Under each rear motor of a folding drone, the hollow end of the arm is open below and needs a closure that keeps grass and grit off the motor's wires and screws, 200,000 a year. The opening's rim is 24 mm across with a 1.1 mm wall; measured from the rim's face and the motor's axis, two 3 mm bosses with 1.1 mm pilot holes end 1.4 mm inside it, 8.1 mm from the axis and 75 degrees either side of the arm's outward direction. Toward the body the rim is open: the arm's hollow runs on there, 10.3 mm wide at 12.5 mm from the axis, where a strip 8.6 mm wide begins to close it. The strip is flush with the arm's underside, which lies 0.4 mm above the rim's face. The closure carries no flight load, but it gets knocked in a bag, and must have no edge that snags.

I mould a shallow round cap in PA6-GF30, which is stiff and tough enough for knocks in a bag. It is 22.6 mm across at the rim's face, just inside the 24 mm boss, and 2.3 mm deep, with a bevelled lower edge that doesn't catch.

A round cap alone doesn't close the side toward the body. Between its edge, 11.3 mm from the axis, and the strip's end at 12.5 mm a slot would stay open, 1.2 mm wide in the middle and about 2 mm at the strip's corners, and grass and grit would get in to the wires. So the cap has a tongue there, 1.2 mm thick, that follows the arm's underside and laps under the strip to 15 mm from the axis. The arm's hollow is still 13.6 mm wide where the cap's edge crosses its walls, so the tongue is about 15 mm wide there, and narrows with the arm to 10.2 mm at its tip. It stays 0.1 mm below the arm, so that it doesn't hold the cap off its bosses, and its sides and tip are bevelled. The strip goes on before the cap.

The bosses end 1.4 mm inside the arm, so two round seats rise from the cap to meet them. Each has a 1.6 mm hole for a 1.4 mm thread-forming screw, and a pocket from below that leaves 1.1 mm of plastic under the head. The pocket is 2.6 mm deep, so a head 1.2 mm high disappears in it.

The middle is hollowed from above by 1.1 mm, which leaves a 1.2 mm floor. With a hollow only 11.2 mm across, a ring about 5 mm wide round it would stay 2.3 mm thick, nearly twice the floor, and would sink as it cools. So the hollow is 19.6 mm across at the rim's face, which leaves an edge 1.5 mm wide there, and the seats stand on its floor.

The part in CadQuery (millimetres):

```python
"""Motor cap. z points up along the motor's axis, and the rim's face lies at z = -11.8; x points outward along the arm."""

import math
import cadquery as cq

SIDES = (1, -1)  # left, right
SMALL_CLEAR = 1.6
MOTOR_BOSS = 24
BOSS_FLOOR = -11.8
CAP_SCREW_R, CAP_SCREW_TURN, SUNK = 8.1, 75, 1.4


def turned(profile):
    """The profile of (radius, z) revolved about z."""
    return cq.Workplane("XZ").polyline(profile).close().revolve(360, (0, 0, 0), (0, 1, 0))


def post(d, start, end, draft=0, x=0, y=0):
    """A round post along z, d across at its start, narrowing by the draft angle."""
    r = d / 2 - abs(end - start) * math.tan(math.radians(draft))
    return turned([(0, start), (d / 2, start), (r, end), (0, end)]).translate((x, y, 0))


def polar(r, angle):
    return r * math.cos(math.radians(angle)), r * math.sin(math.radians(angle))


def tongue():
    """It closes the side toward the body: it follows the arm's underside, 0.1 below it, and laps under the strip."""
    plan = (
        cq.Workplane("XY", origin=(0, 0, BOSS_FLOOR + 0.3))
        .polyline([(-7, -8.3), (-7, 8.3), (-15, 5.1), (-15, -5.1)]).close()
        .workplane(offset=-2)
        .polyline([(-7, -7.3), (-7, 7.3), (-13, 4.9), (-13, -4.9)]).close()  # the lower one is smaller, for the bevel
        .loft(ruled=True)
    )
    side = [(-6, -0.1), (-9, -0.1), (-17, 0.7), (-17, -0.9), (-13, -0.9), (-9, -1.3), (-6, -1.3)]  # x, and the height from the rim's face
    slab = cq.Workplane("XZ", origin=(0, 0, BOSS_FLOOR)).polyline(side).close().extrude(10, both=True)
    return plan.intersect(slab).cut(post(19.8, BOSS_FLOOR - 3, BOSS_FLOOR + 1))  # it stays out of the cap's hollow


r = MOTOR_BOSS / 2
cap = turned([
    (0, BOSS_FLOOR - 2.3),
    (r - 2.2, BOSS_FLOOR - 2.3),
    (r - 1.2, BOSS_FLOOR - 1.6),
    (r - 0.7, BOSS_FLOOR),
    (r - 2.2, BOSS_FLOOR),
    (r - 2.8, BOSS_FLOOR - 1.1),
    (0, BOSS_FLOOR - 1.1),
]).union(tongue())

# Raised seats up to that height, and the pockets and holes that hide the screws' heads in them
seat = BOSS_FLOOR + SUNK
cap_screws = [polar(CAP_SCREW_R, side * CAP_SCREW_TURN) for side in SIDES]
for x, y in cap_screws:
    cap = cap.union(post(4.8, seat - SUNK - 1.3, seat, 2, x, y))
for x, y in cap_screws:
    cap = cap.cut(post(2.9, seat - 1.1, seat - 5, -2, x, y))
    cap = cap.cut(post(SMALL_CLEAR, seat - 2, seat, 0, x, y))

result = cap
```
